This is the top platform of a small indoor robot car. It carries the sensors and up to 3 kg of users' kit. Positions are in mm from the middle of the car, x to the rear, y across.
- Stands on four posts with M3 threads at (-34, ±82) and (110, ±66).
- Circuit board posts, M2.5: x 22.5 and 71.5, y 39 and -19.
- Scanner mast posts, M2.5: (-66.5, ±19.5) and (-2, ±21).
- Camera, 0.3 kg: M3 screws at (-106, ±32.5) and an M6 from below at (-113, 0).
- Payload: 15 N on each flank, between the posts; sag under 0.5 mm.
- Motor ribbons and power leads rise near the circuit board. Two ways must pass a USB plug 16 mm over its corners, at (-43.5, 0) and (-62, 52).
- Users want spare small holes for their own brackets.
- Keep within 300 x 200 mm. Indoors. 1,500 a year.

Everything here fixes to a flat face, so the deck is one flat sheet of 5052-H32, 2.28 mm thick. The flank between two posts spans 144 mm. A 40 mm strip with 15 N in its middle sags 0.34 mm, inside the 0.5 allowed.

With this many holes and slots at 1,500 a year I laser-cut it, deburr it and anodise it clear. The outline is 259.5 mm long, 179 wide at the shoulders and 88 at the nose, with most corners rounded to 1 mm.

Screw holes are 3.4 for M3 and 2.8 for M2.5. Seven slots, 9 mm wide, lie under and around the circuit board for ribbons and power leads. The two plug holes are 20 mm, which leaves room for rubber edging round a 16 mm plug. At the nose a slot of 25 x 7 passes the camera's M6. The rest of the sheet has spare holes, mostly 2.5 to 6.5 mm, mainly in mirrored pairs.

The part in FreeCAD (millimetres):

```python
"""Upper deck."""

import FreeCAD as App
import Part
from FreeCAD import Vector

SIDES = (-1, 1)  # left, right
CLEAR = {2.5: 2.8, 3: 3.4, 4: 4.5, 6: 6.6}  # clearance holes
SHEET = 2.28  # thickness
LOWER_TOP = 71
POST_L = 49
UPPER_UNDER = LOWER_TOP + POST_L
UPPER_TOP = UPPER_UNDER + SHEET
POSTS = [(x, s * y) for x, y in ((-34, 82), (110, 66)) for s in SIDES]
NOSE, CHEEK = (-136.5, 44), (-110, 75)
WAIST = ((-90, 73.4), (-70, 73.3))  # middle and end of each arc
NOTCH = ((-59, 78), (-50.5, 89.5))
SHOULDER, FLANK = (-36, 89.5), (50, 76)
HIP = ((88, 73.2), (115.5, 75))
TAIL, TAIL_HOLLOW = (123, 59), (116.5, 0)
CORNER_R = 1
SLOT_FRONT, SLOT_MIDDLE, SLOT_REAR, SLOT_Y, SLOT_CROSS = 15, 52, 90.5, 30, 61
SHORT_SLOT, LONG_SLOT = (23, 9), (34, 9)
UPPER_SLOTS = [(x, s * SLOT_Y, *size, angle) for x, size, angle in ((SLOT_FRONT, SHORT_SLOT, 90), (SLOT_MIDDLE, LONG_SLOT, 0), (SLOT_REAR, SHORT_SLOT, 90)) for s in SIDES]
UPPER_SLOTS += [(SLOT_CROSS, 0, *LONG_SLOT, 90), (-110.5, 0, 25, 7, 0)]
CABLE_HOLE = 20
MAST_HOLE = (-43.5, 0, CABLE_HOLE)
CAMERA_HOLE = (-62, 52, CABLE_HOLE)  # open from above, for the camera's and the lidar's USB leads
UPPER_PAIRS = [(-111, 53, 6.5), (-120, 54.5, 3), (-117, 32, 4.5), (-76.5, 27, 3), (-57.5, 20, 3), (-50.5, 33, 4), (-38, 19, 3), (-33, 28, 2.5), (-36.5, 13, 2.5),
               (-16.5, 20, 3), (-8.5, 19.5, 3), (29, 18.5, 3), (94, 61, 6), (113, 47, 5), (101.5, 14, 4.5), (111.5, 12, 3)]
UPPER_HOLES = [(x, y, 3.4) for x in (-131, -82) for y in (-7, 3, 13)] + [(x, y, 2.8) for x in (50, 99) for y in (-19, 39)]
UPPER_HOLES += [(-70, 0, 3), (-58.5, 0, 3), (-5.5, -69, 3), (19, -69, 6), (70.5, 46, 2.8), (78, 33, 2.8), (106, 45, 2.8), (113.5, 33, 2.8), MAST_HOLE, CAMERA_HOLE]
PCB = 1.6
CARD_L = 85
CARD_DX = 24.5
CARD_NEAR = 3.5
CARD_SPAN = 58
STANDOFF_L = 12
COMPUTER_HOLES = [(s * CARD_DX, -CARD_L / 2 + CARD_NEAR + k * CARD_SPAN) for s in SIDES for k in (0, 1)]
CONTROLLER_X, STACK_GAP = 47, 13  # middle of the circuit board; the gap counts only toward its height, which no hole here uses
DRIVER_Z = UPPER_TOP + STANDOFF_L
CONTROLLER_AT = (CONTROLLER_X, 0, DRIVER_Z + PCB + STACK_GAP)
CONTROLLER_HOLES = [(x, -y) for x, y in COMPUTER_HOLES]
LIDAR_X = -37.5
MAST = [(x, s * y) for x, y in ((-29, 19.5), (35.5, 21)) for s in SIDES]
CAMERA_PLATE_SCREW = (-106, 32.5)


def pairs(spots):
    """Each spot and its mirror image across the centre line."""
    return [(x, s * y, *rest) for x, y, *rest in spots for s in SIDES]


def moved(spots, by):
    return [(x + by[0], y + by[1]) for x, y in spots]


def sized(spots, d):
    return [(x, y, d) for x, y in spots]


def slot_cutter(x, y, length, width, angle):
    """A round-ended slot of the given overall length, as a solid to cut away."""
    r = width / 2
    h = length / 2 - r
    z = -1
    wire = Part.Wire([
        Part.makeLine(Vector(-h, -r, z), Vector(h, -r, z)),
        Part.Arc(Vector(h, -r, z), Vector(h + r, 0, z), Vector(h, r, z)).toShape(),
        Part.makeLine(Vector(h, r, z), Vector(-h, r, z)),
        Part.Arc(Vector(-h, r, z), Vector(-h - r, 0, z), Vector(-h, -r, z)).toShape(),
    ])
    slot = Part.Face(wire).extrude(Vector(0, 0, SHEET + 2))
    slot.Placement = App.Placement(Vector(x, y, 0), App.Rotation(Vector(0, 0, 1), angle))
    return slot


def cut_plate(blank, holes, slots=()):
    """A flat piece of deck sheet with its round holes and slots."""
    cutters = [Part.makeCylinder(d / 2, SHEET + 2, Vector(x, y, -1)) for x, y, d in holes]
    cutters += [slot_cutter(*slot) for slot in slots]
    return blank.cut(cutters)


def deck_side(s):
    """The edges of one side of the deck, from nose to tail."""
    nose, cheek, waist_mid, waist, notch_mid, notch, shoulder, flank, hip_mid, hip, tail = [
        Vector(x, s * y, 0) for x, y in (NOSE, CHEEK, *WAIST, *NOTCH, SHOULDER, FLANK, *HIP, TAIL)]
    return [
        Part.makeLine(nose, cheek),
        Part.Arc(cheek, waist_mid, waist).toShape(),
        Part.Arc(waist, notch_mid, notch).toShape(),
        Part.makeLine(notch, shoulder),
        Part.makeLine(shoulder, flank),
        Part.Arc(flank, hip_mid, hip).toShape(),
        Part.makeLine(hip, tail),
    ]


def deck_blank():
    """The deck's outline as a solid sheet, with its corners rounded."""
    tail = Part.Arc(Vector(TAIL[0], -TAIL[1], 0), Vector(*TAIL_HOLLOW, 0), Vector(*TAIL, 0)).toShape()
    nose = Part.makeLine(Vector(*NOSE, 0), Vector(NOSE[0], -NOSE[1], 0))
    outline = Part.Wire(deck_side(-1) + [tail] + deck_side(1)[::-1] + [nose])
    sheet = Part.Face(outline).extrude(Vector(0, 0, SHEET))
    corners = {NOSE[0], CHEEK[0], NOTCH[1][0], HIP[1][0], TAIL[0]}
    upright = [e for e in sheet.Edges if abs(e.CenterOfMass.z - SHEET / 2) < 0.01]
    return sheet.makeFillet(CORNER_R, [e for e in upright if round(e.CenterOfMass.x, 1) in corners])


fixings = sized(POSTS + pairs([CAMERA_PLATE_SCREW]), CLEAR[3]) + sized(moved(MAST, (LIDAR_X, 0)) + moved(CONTROLLER_HOLES, CONTROLLER_AT), CLEAR[2.5])

result = cut_plate(deck_blank(), fixings + pairs(UPPER_PAIRS) + UPPER_HOLES, UPPER_SLOTS)
Part.show(result)
```
